Each of a robot's two mop pads is driven by a flat motor through one worm stage of 40:1. Please design the worm; 200,000 a year.

Datum: the point on the motor's axis nearest the wheel's axis, z away from the motor, in mm. The motor's shaft is plain, 2.3 across, and ends at z -6.5; the motor's boss ends at z -14.5. The wheel is acetal, with 40 straight teeth, module 0.7, 20°, and a face of 4. Its axis crosses at right angles, 17 away. A 683 ball bearing (3 × 7 × 3) sits from z 8.5 to 11.5 and takes the thrust. The housing leaves a radius of 5.6 round the worm as far as z 7, and 2.7 from there to the bearing.

The motor gives 8.5 mN·m at 7,200 rpm and, seen from behind, turns clockwise only. Thrust is 11 N in steady running and 36 N at stall. The gears run in grease in a small plastic housing, so heat counts.

For 40:1 on 40 teeth the worm has one start. The wheel's pitch radius is 14 mm, which leaves 3 for the worm: 6 mm pitch diameter, a lead of 2.2 and a lead angle of 6.7°. Such a worm passes on roughly 45 %. Of the motor's 6.4 W some 3.5 become heat, and the thread slides at 2.3 m/s. Brass carries that heat away, runs well on acetal and turns quickly from bar.

Bore, thread and journal are cut in one chucking, so they run true. The 2.28 mm bore presses onto the shaft over 7.5 mm and ends where the thread begins, which leaves the thread a solid core. The neck is 4.2 mm across, with a wall of nearly 1 mm round the shaft.

The thread is 11 mm long and 7.4 over its tips. Its gap is 0.17 mm wider than half the lead, so that the wheel's straight teeth pass. It is right-handed, so the thrust on the worm points away from the motor. A shoulder at z 8.5 sends the thrust into the bearing, on a journal of 3.005 mm.

CAD program (build123d, mm):

```python
"""Worm. Right-handed, one start; z runs from the motor."""

import math
from build123d import *

MODULE = 0.7
PRESSURE_ANGLE = 20
WORM_D = 6
WORM_L = 11
WORM_LEAD = math.pi * MODULE


def figure(*points, r=0, grow=0):
    """A closed outline; a point marked "arc" is the middle of an arc between its neighbours."""
    runs = [run for run in zip(points, points[1:] + points[:1], points[2:] + points[:2]) if len(run[0]) == 2]
    edges = [Edge.make_three_point_arc(a, b[:2], c) if len(b) == 3 else Edge.make_line(a, b) for a, b, c in runs]
    with BuildSketch() as outline:
        make_face(edges)
        if grow:
            offset(amount=grow, kind=Kind.INTERSECTION)
        if r:
            fillet(outline.vertices(), r)
    return outline.sketch


def revolved(*profile, arc=360, start=0):
    """An (r, z) profile turned about z."""
    face = figure(*profile).face().moved(Plane.XZ.location).rotate(Axis.Z, start)
    return Solid.revolve(face, arc, Axis.Z)


def spin(*profile, arc=360, start=0, mode=Mode.ADD):
    add(revolved(*profile, arc=arc, start=start), mode=mode)


WORM_TIP, WORM_ROOT, WORM_NECK, WORM_START, WORM_JOURNAL, WORM_BORE = WORM_D + 2 * MODULE, WORM_D - 2.5 * MODULE, 4.2, -14, 3.005, 2.28
WORM_SHOULDER = 8.5
WORM_END = 11.5
WORM_GAP = WORM_LEAD / 2 + 0.17  # at the pitch line; wide, so that the wheel's teeth can be straight

half, slope = WORM_L / 2, math.tan(math.radians(PRESSURE_ANGLE))
width = lambda r: WORM_GAP / 2 + (r - WORM_D / 2) * slope
root, over = WORM_ROOT / 2, WORM_TIP / 2 + 0.2
turn = Solid.sweep(figure((root, -width(root)), (over, -width(over)), (over, width(over)), (root, width(root))).face().moved(Plane.XZ.location), Wire([Edge.make_helix(WORM_LEAD, WORM_LEAD / 2, WORM_D / 2)]), is_frenet=True)
with BuildPart() as worm:
    spin((WORM_BORE / 2, WORM_START), (WORM_NECK / 2, WORM_START), (WORM_NECK / 2, -half), (WORM_TIP / 2, -half), (WORM_TIP / 2, half), (WORM_NECK / 2, half), (WORM_NECK / 2, WORM_SHOULDER),
         (WORM_JOURNAL / 2, WORM_SHOULDER), (WORM_JOURNAL / 2, WORM_END - 0.3), (WORM_JOURNAL / 2 - 0.3, WORM_END), (0, WORM_END), (0, WORM_START + 9.2), (WORM_BORE / 2, WORM_START + 8.5), start=90)
    for k in range(-7, 7):
        add(turn.rotate(Axis.Z, 180 * k).moved(Location((0, 0, k * WORM_LEAD / 2))), mode=Mode.SUBTRACT, clean=False)

result = worm.part
```
